- Task: a crane lifts an empty 3.2 t cart by four of these, each sunk in a round recess in the deck.
- Recess: a pipe of 200 bore. Heights from the pipe's lower edge: floor 8, deck's underside 150, deck's top 159.5.
- Nothing may stand above the deck, since loads are set down on it.
- Shackle: 3.25 t, with a 19 pin and a 27 jaw. It must be put in by hand from above.
- Load: two of four eyes may carry the whole cart, 15.7 kN each. Size the eye for the shackle's full 31.9 kN.
- The part is welded into the pipe; 80 a year, indoors.

I make the eye a plate across the recess, with a slot that leaves a bar at the top for the shackle. At 19.05 thick it fits the 27 jaw with room to tilt.

The slot is 120 x 70, big enough to pass the pin by hand. The bar above it is 35 high. As a beam over the full 120, it sees 31.9 x 0.12 / 4 = 0.96 kN m on 3,890 mm³, or 246 MPa. That is above the yield point of S235, 225 MPa at this thickness, so the plate is S355. With two eyes lifting the cart it falls to 121 MPa.

The top lies 4 below the deck's surface. The plate is 198.9 wide, so its square edges just enter the round pipe and can be welded along both sides. The upper corners are cut back by 9.5 to stay off the deck plate.

The outline is flat, so the laser cuts it complete.

The part in build123d (millimetres):

```python
"""Lifting eye."""

from math import sqrt
from build123d import *

T_WEB = 7.94
T_DECK = 9.53
T_SEAT = 19.05
ROOT_GAP = 0.1  # of welded seams along curved edges
CUP_D, CUP_WALL, CUP_H = 215.9, 7.938, 150  # stock tube
EYE_SINK, EYE_BAR, EYE_SLOT = 4, 35, (120, 70)


def panel(x0, x1, y0, y1, radius=0):
    with BuildSketch() as outline:
        with Locations(((x0 + x1) / 2, (y0 + y1) / 2)):
            RectangleRounded(x1 - x0, y1 - y0, radius) if radius else Rectangle(x1 - x0, y1 - y0)
    return outline.sketch


half, top = sqrt((CUP_D / 2 - CUP_WALL) ** 2 - (T_SEAT / 2) ** 2) - ROOT_GAP, CUP_H + T_DECK - EYE_SINK
with BuildPart() as eye:
    with BuildSketch() as outline:
        add(panel(-half, half, T_WEB, top))
        chamfer(outline.vertices().group_by(Axis.Y)[-1], T_DECK)
        with Locations((0, top - EYE_BAR - EYE_SLOT[1] / 2)):
            SlotOverall(*EYE_SLOT, mode=Mode.SUBTRACT)
    extrude(amount=T_SEAT / 2, both=True)

result = eye.part
```
